A bait boat drops its bait through two doors, side by side under one funnel-shaped well. This part keeps the two loads apart.

Heights are from the top of the shut doors, lengths from the well's middle.

- The doors meet on the centreline, with a gap of 1.2 mm.
- Up to 11 mm, the well's ends are the hull's opening, 127 mm from the middle both aft and fore.
- From 11 to 18 mm up, the well's ends are upright, 124.4 mm aft and 124.9 mm fore.
- Above that they slope out. At 60 mm up they lie 160 mm aft and 169 mm fore.
- A pair of ribs on each sloping end takes the part between them. The slot is 3.6 mm wide at the top and 2.8 mm at the foot.
- It goes in from above.
- Up to 1.5 kg of wet bait may lie on one side only.
- 2,000 a year.

The part is flat and has no features but its outline, so I cut it by laser from sheet. A mould would gain nothing.

The sheet is 2.5 mm thick. That leaves 0.6 mm a side at the top of the slot, where it has to be found, and about 0.15 mm at the foot, where it is held upright.

It is aluminium 5754, because ABS is too limp. Wet bait on one side, up to the top edge, can press almost like water, with 0.017 N on each millimetre of length. Over a span of about 270 mm, ABS (2,300 MPa) then bows by 5 × 0.017 × 270⁴ / (384 × 2,300 × 76) = 7 mm. The foot would hang out over the other door, which would spill bait from the full side when it opened. In aluminium (70,000 MPa) the bow is only about 0.2 mm. The part weighs about 108 g, where ABS would weigh 42 g. Its edges are deburred, so that they neither cut a hand nor scrape the funnel.

The sloping ends rest on the funnel and carry the weight, so the doors never do. Below them a straight tongue, 247.8 mm long, drops between the upright ends with about 0.5 mm to spare aft and 1 mm fore. It stops 0.8 mm above the doors: close enough to hold back most bait, yet clear of their movement. Its lowest 10 mm hang below the upright ends, in the hull's wider opening, and about 3 mm stays open there at each end. Fine pellets can slip through, but a longer tongue would not pass the upright ends.

The top edge is 327 mm long and lies 59.3 mm above the doors, just under the top of the funnel.

CAD program (FreeCAD, mm):

```python
"""Divider. Parts the well into two chambers; sketched flat, x forward from the well's middle and y up, with the top of the shut doors at y = 123.7."""

import FreeCAD as App
import Part
from FreeCAD import Vector

TUNNEL_Z = 124
SEAM_Z = 184
WELL_VEE = 9
MOUTH = (89, 160)
THROAT = (54, 124.5)
THROAT_Z = 142
DIVIDER_T = 2.5  # aluminium 5754 sheet, deburred; ABS would bow 7 under wet bait on one side


def well_end(z, e):
    """How far the funnel's aft (-1) or fore (1) end lies from its middle, at height z."""
    mix = (z - THROAT_Z) / (SEAM_Z - THROAT_Z)
    return e * (THROAT[1] + (MOUTH[1] - THROAT[1]) * mix) + (e > 0) * (0.45 + (WELL_VEE - 0.6) * mix)


def divider_outline():
    low, high, tongue = THROAT_Z + 1, SEAM_Z - 1, THROAT[1] - 0.6
    return [(-tongue, TUNNEL_Z + 0.5), (tongue, TUNNEL_Z + 0.5), (tongue, low), *((well_end(z, e), z) for z, e in ((low, 1), (high, 1), (high, -1), (low, -1))), (-tongue, low)]


points = [Vector(x, y, -DIVIDER_T / 2) for x, y in divider_outline()]
divider = Part.Face(Part.makePolygon(points + points[:1])).extrude(Vector(0, 0, DIVIDER_T))

result = divider
Part.show(result)
```
